This piece closes the floor of a benchtop machine from below and carries its electrics, so that they come out together. Positions are (right, back) from the machine's middle, in mm.

- Floor underside: 20 above the bench. Opening: 280 wide from -315 to 186, then 452 wide to 324.
- M4 threads in the floor: (±147, -280), (±147, -90), (±147, 100), (±233, 215), (0, -322), (0, 331), (±200, 331).
- M3 patterns: 24 V supply 117 × 77 at (-141, 238); 12 V supply 74 × 62 at (0, 232); computer 136 × 60 at (140, 270); control board 120 × 80 at (0, -60). The last two need air beneath.
- M4 patterns: two drivers, 110 front to back, at (±95, 90); pump, 72 across, at (60, -240); earth at (-190, 306).
- A fan with 2,000 mm² of free area needs an air path near the front.
- Load: 2.1 kg, with 5 g shocks in a van. 400 a year.

The pan must cover a T-shaped opening, so it takes the same shape and laps it by 14 mm all round, enough for the screw line. It is a flat blank of 2 mm DC01, laser-cut and powder-coated. The top is masked 12 mm wide round the earth hole, so that the earth lug lies on bare steel.

The wide rear part is the worst place for shocks. It carries 1.1 kg of units and 1.3 kg of its own steel, which is 117 N at 5 g. Taken as a strip 166 mm deep over 466 mm, with no help from the rear screws, the stress is 6,800 / 111 = 61 MPa. Flat sheet is enough, and folds would only use up the room above the bench.

Drivers, pump and earth get 5.4 mm holes for clinch nuts, so they are screwed on from above. The computer and the control board stand on clinch standoffs in 4.2 mm holes. The supplies have threads of their own and are held from below through 3.4 mm holes. Sixteen slots of 56 × 4 mm give about 3,500 mm² for air.

CAD program (FreeCAD, mm):

```python
"""Electrics pan."""

import FreeCAD as App
import Part
from FreeCAD import Vector

SIDES = (-1, 1)
CLEAR = {2: 2.4, 3: 3.4, 4: 4.5, 5: 5.5, 6: 6.6}  # clearance holes
CLINCH = {3: (4.2, 6.3, 1.5), 4: (5.4, 7.9, 2), 6: (8.7, 11, 4)}  # shank, body, height
STANDOFF_D = 4.2
FOOT_H = 20
FLOOR_T = 2
PAN_X, PAN_Y, PAN_LAP, PAN_Z = (140, 226), (-315, 186, 324), 14, FOOT_H  # the floor's T-shaped opening; the pan's top
PAN_UNDER, VENT_AT = PAN_Z - FLOOR_T, (-65, -235)
EARTH_AT = {"floor": (-280, 312), "pan": (-190, 306), "deck": (-200, 300)}
PC_AT = (140, 270)
PC_HOLES = (136, 60)
SUPPLIES = {24: ((-141, 238), (159, 97), (117, 77)), 12: ((0, 232), (99, 82), (74, 62))}  # place, case, holes
DRIVER_X, DRIVER_Y, DRIVER_HOLES = 95, 90, 110
MOTION_AT = (0, -60)
MOTION_HOLES = (120, 80)
PUMP_AT = (60, -240)
PUMP_HOLES = 72


def corners(size, centre=(0, 0)):
    return [(centre[0] + a * size[0] / 2, centre[1] + b * size[1] / 2) for a in SIDES for b in SIDES]


DRIVER_SCREWS = corners((2 * DRIVER_X, DRIVER_HOLES), (0, DRIVER_Y))
PUMP_MOUNTS = [(PUMP_AT[0] + s * PUMP_HOLES / 2, PUMP_AT[1]) for s in SIDES]
PAN_NUTS = DRIVER_SCREWS + PUMP_MOUNTS + [EARTH_AT["pan"]]
PAN_STANDOFFS = corners(MOTION_HOLES, MOTION_AT) + corners(PC_HOLES, PC_AT)
PAN_SCREWS = ([(s * (x + PAN_LAP / 2), y) for s in SIDES for x, row in zip(PAN_X, ((-280, -90, 100), (215,))) for y in row]
              + [(0, PAN_Y[0] - PAN_LAP / 2)] + [(x, PAN_Y[2] + PAN_LAP / 2) for x in (-200, 0, 200)])
SUPPLY_SCREWS = [p for at, _, pitch in SUPPLIES.values() for p in corners(pitch, at)]


def pan_outline(lap):
    (narrow, wide), (front, step_y, rear) = PAN_X, PAN_Y
    half = [(narrow + lap, front - lap), (narrow + lap, step_y - lap), (wide + lap, step_y - lap), (wide + lap, rear + lap)]
    points = [Vector(x, y, PAN_UNDER) for x, y in half + [(-x, y) for x, y in half[::-1]]]
    return Part.Face(Part.makePolygon(points + points[:1]))


def slot(x, y, length, width):
    r = width / 2
    a = length / 2 - r

    def at(dx, dy):
        return Vector(x + dx, y + dy, PAN_UNDER)

    wire = Part.Wire([
        Part.LineSegment(at(-a, -r), at(a, -r)).toShape(),
        Part.Arc(at(a, -r), at(a + r, 0), at(a, r)).toShape(),
        Part.LineSegment(at(a, r), at(-a, r)).toShape(),
        Part.Arc(at(-a, r), at(-a - r, 0), at(-a, -r)).toShape(),
    ])
    return Part.Face(wire).extrude(Vector(0, 0, FLOOR_T))


pan = pan_outline(PAN_LAP).extrude(Vector(0, 0, FLOOR_T))
pan = pan.makeFillet(6, [e for e in pan.Edges if e.BoundBox.ZLength > FLOOR_T / 2])

cuts = []
for points, d in ((PAN_SCREWS, CLEAR[4]), (PAN_NUTS, CLINCH[4][0]), (PAN_STANDOFFS, STANDOFF_D), (SUPPLY_SCREWS, CLEAR[3])):
    for x, y in points:
        cuts.append(Part.makeCylinder(d / 2, FLOOR_T, Vector(x, y, PAN_UNDER)))
for s in SIDES:
    for row in range(8):
        cuts.append(slot(VENT_AT[0] + s * 66 / 2, VENT_AT[1] + (row - 3.5) * 12, 56, 4))

result = pan.cut(cuts)
Part.show(result)
```
